The module that swings a humanoid's leg forward sits between two upright, parallel pelvis plates. A carrier must hold it there. Datum: the module's axis and its mounting face.

- Pelvis plates: inside faces 45 mm to either side of the axis and parallel to it.
- Module: 65 mm pilot; eight M4 on a 75 mm circle, the first 22.5° from the line through the axis that runs parallel to the plates. Its output face stands 8 mm ahead of the mounting face, and a link turns there.
- Peak moments: 157 N m about a line square to the plates, 110 N m about the module's axis.
- The carrier sets the leg's angle, so it may not shift on the plates.
- Yearly need: 60.

With 8 mm between mounting face and link, a flat 7 mm plate fits and leaves 1 mm clear. It is 7075-T6, milled in two set-ups; the holes in its ends follow.

An 86 mm ring surrounds the pilot bore and runs out to two flat ends, each 64 mm wide, which butt against the pelvis plates. Each end has three M4 threads and two blind holes for 4 mm dowels. The dowels stop it turning on the plates. They stand 55 mm apart, so half of 157 N m puts 1.4 kN on each, or 114 MPa in shear. The 110 N m, taken over the 90 mm between the plates, adds 0.6 kN at right angles to that; both peaks together make 1.55 kN and 124 MPa.

The threads can't stand 14 mm to either side of the axis, because the module's counterbores lie only 6.6 mm behind the ends there. I place them at −22, −7 and 7 mm, on either side of those holes, and keep them 6.5 mm deep. The module's own screws are sunk 4.2 mm, so that the link clears them.

The part in build123d (millimetres):

```python
"""Hip ring. Holds a hip pitch module between the pelvis plates; drawn in the module's frame."""

import math
from dataclasses import dataclass
from build123d import *

FRONT, BACK = -1, 1
PITCH = {2: 0.4, 2.5: 0.45, 3: 0.5, 4: 0.7, 5: 0.8, 6: 1, 8: 1.25}
CLEAR = {2: 2.4, 2.5: 2.9, 3: 3.4, 4: 4.5, 5: 5.5, 6: 6.6}
SINK = {2.5: 5, 3: 6, 4: 7.5, 5: 9}
SUNK = 0.2  # a sunk head lies this far under the face
LEAD = 0.5  # lead-in chamfers


@dataclass(frozen=True)
class Module:
    """A joint module. Its output face lies at z = 0 and looks up; its body lies below."""

    name: str
    d: float  # outside
    plate: float  # thickness of the ring that it is bolted into
    gear: float  # lengths of gear, motor housing and cap, and the cap's flange
    motor: float
    cap: float
    flange: float
    cap_d: float
    pilot: float  # mounting: pilot, bolt circle, thread, screws in front, tie screws behind
    pcd: float
    screw: float
    count: int
    ties: int
    boss: float  # output: diameter, depth, bolt circle, thread, spigot, dowel
    hub: float
    out_pcd: float
    out_screw: float
    spigot: float
    dowel: float
    roller: float  # half diagonal of the crossed rollers
    flex: float  # flexspline and the width of its teeth
    teeth: float
    stator: float  # stator, outside and bore
    gap: float
    journal: float  # rotor bearings, bore and outside
    race: float
    tube: float  # cable tube, outside
    brake: float  # brake, height and bolt circle
    brake_pcd: float
    cable: float  # the wires that pass it, as one bundle
    lengths: tuple  # screws: front, tie, tie through a ring, sunk and proud on the output
    ratio: int
    lead_r: float  # the motor's three wires: their place and their diameter
    lead: float
    motor_socket: tuple  # mated with its plug: wide, high and long
    plugs: tuple  # a socket of the chain: the edges of its plugs, across it, and their mated length
    plug_long: float
    reach: tuple  # radii of the mouths of the outer sockets, which face +x and -x, and of the inner one, which faces the bore from +y
    hatch: tuple  # hole in the cap's floor over the bore and the inner socket, and its offset
    variant: str = ""  # with another gear: its name, and what a long cup adds to the flat one's length
    cup: float = 0

    face = property(lambda m: -m.plate - 1)  # mounting face
    gear_end = property(lambda m: m.face - m.gear - m.cup)
    wall = property(lambda m: m.gear_end - m.motor)  # the housing's rear face
    seat = property(lambda m: m.wall - m.flange)  # rear mounting face
    end = property(lambda m: m.wall - m.cap)
    back = property(lambda m: m.wall - CAP_WALL)  # the brake stands here
    rings = property(lambda m: m.back - m.brake)  # the encoder rings begin here
    deck = property(lambda m: m.rings - ENCODER_ROOM - BOARD)  # the driver's rear face
    track = property(lambda m: m.deck + BOARD + READ_GAP)  # the encoder rings' magnetised faces
    port = property(lambda m: (m.deck + m.end + CAP_WALL) / 2)  # height of its sockets
    room = property(lambda m: m.cap_d - 2 * CAP_WALL)
    bore = property(lambda m: m.tube - 2 * TUBE_WALL)
    hollow = property(lambda m: m.tube + 2.25)  # the rotor's bore
    socket_half = property(lambda m: m.plugs[-1][1])
    land = property(lambda m: m.journal + 2)  # seat of magnets and wave generator
    tail = property(lambda m: m.journal - 1)  # seat of brake hub and encoder ring
    ring = property(lambda m: m.d / 2 + (1 if m.d < 80 else 0.5))  # radius of a mounting ring
    disc = property(lambda m: m.out_pcd / 2 + m.out_screw + 2.5)  # radius of an output flange


LARGE = Module("Large", d=85, plate=7, gear=25, motor=24, cap=22, flange=3, cap_d=66, pilot=65, pcd=75, screw=4, count=8, ties=6, boss=59, hub=20, out_pcd=46, out_screw=5, spigot=24, dowel=5,
               roller=3.5, flex=58, teeth=7, stator=68, gap=42, journal=20, race=27, tube=15, brake=7.5, brake_pcd=52, cable=6.5, lengths=(10, 35, 40, 12, 12), ratio=100,
               lead_r=27, lead=2.1, motor_socket=(16, 5.6, 14), plugs=((-10, 1), (2, 10)), plug_long=14, reach=(29, 13), hatch=(40, 10))
CAP_WALL = 1.5
TUBE_WALL = 0.5
BOARD = 1.6
ENCODER_ROOM = 3.4
READ_GAP = 0.5
DOWEL, DOWEL_LONG = 4, 12  # ISO 2338, half of it in each piece
PELVIS_HALF = 45
HIP_RING_SCREWS = (-22, -7, 7)
HIP_RING_DOWELS = (-31, 24)


def at_y(y):
    """Sketch plane (x, z) that looks toward the front, -y."""
    return Plane.XZ.offset(-y)


def at_z(z):
    return Plane.XY.offset(z)


def behind(plane):
    """The same plane, seen from the other side, with its x kept."""
    return Plane(plane.origin, x_dir=plane.x_dir, z_dir=-plane.z_dir)


def polar(r, angle):
    return r * math.cos(math.radians(angle)), r * math.sin(math.radians(angle))


def bolt_circle(d, count):
    return [polar(d / 2, (k + 0.5) * 360 / count) for k in range(count)]


def outline(plane, *rounds):
    """A sketch whose edge runs anticlockwise round circles (x, y, radius), as a belt does; a negative radius is a hollow, 0 a corner."""
    normals = [math.degrees(math.atan2(b[1] - a[1], b[0] - a[0]) - math.acos((a[2] - b[2]) / math.dist(a[:2], b[:2]))) for a, b in zip(rounds, rounds[1:] + rounds[:1])]
    on = lambda c, angle: Vector(c[:2]) + Vector(polar(c[2], angle))
    with BuildSketch(plane) as sketch:
        with BuildLine():
            for k, c in enumerate(rounds):
                come, go = normals[k - 1], normals[k]
                turn = (go - come) % 360 - 360 * (c[2] < 0)
                if c[2]:
                    ThreePointArc(on(c, come), on(c, come + turn / 2), on(c, go))
                Line(on(c, go), on(rounds[(k + 1) % len(rounds)], go))
        make_face()
    return sketch.sketch


def window(plane, radius, *corners):
    """A polygon with round corners."""
    with BuildSketch(plane) as sketch:
        Polygon(*corners, align=None)
        if radius:
            fillet(sketch.vertices(), radius)
    return sketch.sketch


def half_section(*points):
    """Half a section (diameter, z), to revolve about z."""
    return window(Plane.XZ, 0, *[(d / 2, z) for d, z in points])


def cut_in(plane, points, *section):
    """Round holes of that half section, from the plane downward."""
    tool = Solid.revolve(half_section((0, section[0][1]), *section, *[(0, section[-1][1])] * bool(section[-1][0])).face(), 360, Axis.Z)
    add([plane.location * Pos(*p) * tool for p in points], mode=Mode.SUBTRACT)


def drill(plane, points, d, depth, lead=0):
    cut_in(plane, points, *([(d + 2 * lead, 0), (d, -lead)] if lead else [(d, 0)]), (d, -depth))


def screw_holes(plane, points, m, depth, sunk=0):
    """Clearance holes, counterbored to the depth sunk."""
    cut_in(plane, points, *[(SINK.get(m), 0), (SINK.get(m), -sunk)] * bool(sunk), (CLEAR[m], -sunk), (CLEAR[m], -depth))


def blind_threads(plane, points, m, depth):
    """Tapped holes with the tap drill's run-out and point."""
    core, drilled = m - PITCH[m], depth + 2 * PITCH[m]
    cut_in(plane, points, (m, 0), (m, -depth), (core, -depth), (core, -drilled), (0, -drilled - 0.3 * core))


def dowel_holes(plane, points):
    """Blind reamed holes for half a dowel."""
    depth = DOWEL_LONG / 2
    cut_in(plane, points, (DOWEL, 0), (DOWEL, -depth), (0, -depth - 0.3 * DOWEL))


def front_mount(m, plane):
    """Pilot bore and sunk screw holes in the ring that a module is bolted to by its gear."""
    drill(behind(plane.offset(m.face)), [(0, 0)], m.pilot, m.plate, LEAD)
    screw_holes(plane.offset(-1), bolt_circle(m.pcd, m.count), m.screw, m.plate, m.screw + SUNK)


def outward(side, y):
    """Sketch plane (x, side * -z) at y that looks out through the half on that side."""
    return at_y(y) if side < 0 else behind(at_y(y))


def seen(side, points):
    return [(x, -side * z) for x, z in points]


m, low, high, z = LARGE, HIP_RING_DOWELS[0] - 5, HIP_RING_DOWELS[1] + 4, LARGE.face + LARGE.plate / 2
with BuildPart() as part:
    extrude(outline(at_z(m.face), (high, -PELVIS_HALF, 0), (0, 0, m.ring), (high, PELVIS_HALF, 0), (low, PELVIS_HALF, 0), (0, 0, m.ring), (low, -PELVIS_HALF, 0)), m.plate)
    front_mount(m, Plane.XY)
    blind_threads(at_y(-PELVIS_HALF), [(x, z) for x in HIP_RING_SCREWS], 4, 6.5)
    blind_threads(behind(at_y(PELVIS_HALF)), [(x, -z) for x in HIP_RING_SCREWS], 4, 6.5)
    for side in (FRONT, BACK):
        dowel_holes(outward(side, side * PELVIS_HALF), seen(side, [(x, z) for x in HIP_RING_DOWELS]))

result = part.part
```
